A cover closes the top of each sprung, steered leg where it stands out of a patrol robot's flat side panel; 200 a year, outdoors. Measured from the panel's face, the cover's foot level and the leg's middle, the moving leg is 100 mm wide and reaches 118 mm out up to a height of 95 mm, its leads rise to 199 mm there and to 247 mm within 76 mm of the panel, and the tyre comes up to 3 mm below foot level, so nothing may hang lower. The cover fixes to two strips on the panel whose outer faces are 181 mm apart at the foot and lean inward by 5.3 degrees going up and 4.4 degrees going out, each with M4 threads 8 mm from the panel at heights of 22 and 221 mm, and it carries an ultrasonic sensor with a 22 mm barrel, 20 mm deep, that looks outward at a height of 206 mm.

The strips already lean both ways, so walls that follow them lie flat under the screws and give the draft that a formed piece needs. I vacuum-form the cover from ASA, 2.5 mm thick: 200 a year pay for a plug but hardly for an injection mould, and ASA stands the weather. The 2.5 mm is the formed wall's mean, not the sheet's gauge: in a frame 50 mm larger than the plug all round, the draw stretches the sheet from 0.104 to 0.212 m², which halves its thickness, so it starts at 5 mm.

At the panel it is 186 mm wide and 265 mm high. The roof falls 10 degrees outward, which sheds rain and frees the plug; 76 mm out, its inside is still 249 mm up, just over the leads. The outer face stands 143 mm off the panel, so the leg keeps 22 mm in front of it. Outer corners have a radius of 14 mm, so the sheet doesn't thin to nothing there.

Back and foot are open, and the foot is trimmed level to stay off the tyre. A 22.5 mm hole takes the sensor, and four 4.5 mm holes take the screws.

The part in FreeCAD (millimetres):

```python
"""Pod."""

import math
import FreeCAD as App
import Part
from FreeCAD import Vector

CLEAR = {3: 3.4, 4: 4.5, 5: 5.5, 6: 6.6, 8: 9}
FITTING_HOLE = 22.5
POD_W, POD_H, POD_PROUD, POD_R, POD_WALL = 186, 265, 143, 14, 2.5
POD_LEAN, POD_DRAFT, POD_ROOF, POD_SONAR = 5.3, 4.4, 10, 206
CLEAT, CLEAT_AT, CLEAT_SCREWS = (16, 14, 226), 122, (-100, 100)


def tan(degrees):
    return math.tan(math.radians(degrees))


def pos(x, y, z):
    return App.Placement(Vector(x, y, z), App.Rotation())


def turn(degrees):
    return App.Placement(Vector(0, 0, 0), App.Rotation(Vector(1, 0, 0), degrees))


def side(x):
    """A face that looks along +x; its u is y and its v is z."""
    return App.Placement(Vector(x, 0, 0), App.Rotation(Vector(0, 1, 0), Vector(0, 0, 1), Vector(1, 0, 0), "ZXY"))


def row(us, v=0):
    return [(u, v) for u in us]


def drill(shape, plane, spots, d, depth, above=1):
    """Holes into a face."""
    for u, v in spots:
        tool = Part.makeCylinder(d / 2, depth + above, Vector(u, v, -depth))
        shape = shape.cut(tool.transformed(plane.toMatrix()))
    return shape


def pod_body(wall=0, past=0):
    """A pod as one solid, its root on x = 0 and its lower edge on z = 0; with a wall, the room inside it."""
    def section(x):
        half, top = POD_W / 2 - wall - x * tan(POD_DRAFT), POD_H - wall - x * tan(POD_ROOF)
        low, high = half + past * tan(POD_LEAN), half - top * tan(POD_LEAN)
        corners = [(-low, -past), (low, -past), (high, top), (-high, top), (-low, -past)]
        return Part.makePolygon([Vector(x, y, z) for y, z in corners])
    body = Part.makeLoft([section(-past), section(POD_PROUD - wall)], True, True)
    edges = [e for e in body.Edges if e.CenterOfMass.x > 1 and e.CenterOfMass.z > 1]
    return body.makeFillet(POD_R - wall, edges)


CLEAT_PLACES = [pos(0, way * (POD_W / 2 - POD_WALL), 0) * turn(way * POD_LEAN) * pos(0, 0, CLEAT_AT) * turn(90 - 90 * way) for way in (1, -1)]
CLEAT_DRAFT = tan(POD_DRAFT) * math.cos(math.radians(POD_LEAN))
CLEAT_FACE = App.Placement(
    Vector(CLEAT[0] / 2, -CLEAT_DRAFT * CLEAT[0] / 2, 0),
    App.Rotation(Vector(0, 0, 1), Vector(1, -CLEAT_DRAFT, 0), Vector(CLEAT_DRAFT, 1, 0), "ZXY"),
)
POD_SCREW_FACES = [place * CLEAT_FACE * pos(0, 0, POD_WALL) for place in CLEAT_PLACES]


def make_pod():
    pod = pod_body().cut(pod_body(POD_WALL, 10))
    pod = drill(pod, side(POD_PROUD), [(0, POD_SONAR)], FITTING_HOLE, POD_WALL)
    for face in POD_SCREW_FACES:
        pod = drill(pod, face, row(CLEAT_SCREWS), CLEAR[4], POD_WALL + 0.5)
    return pod


result = make_pod()
Part.show(result)
```
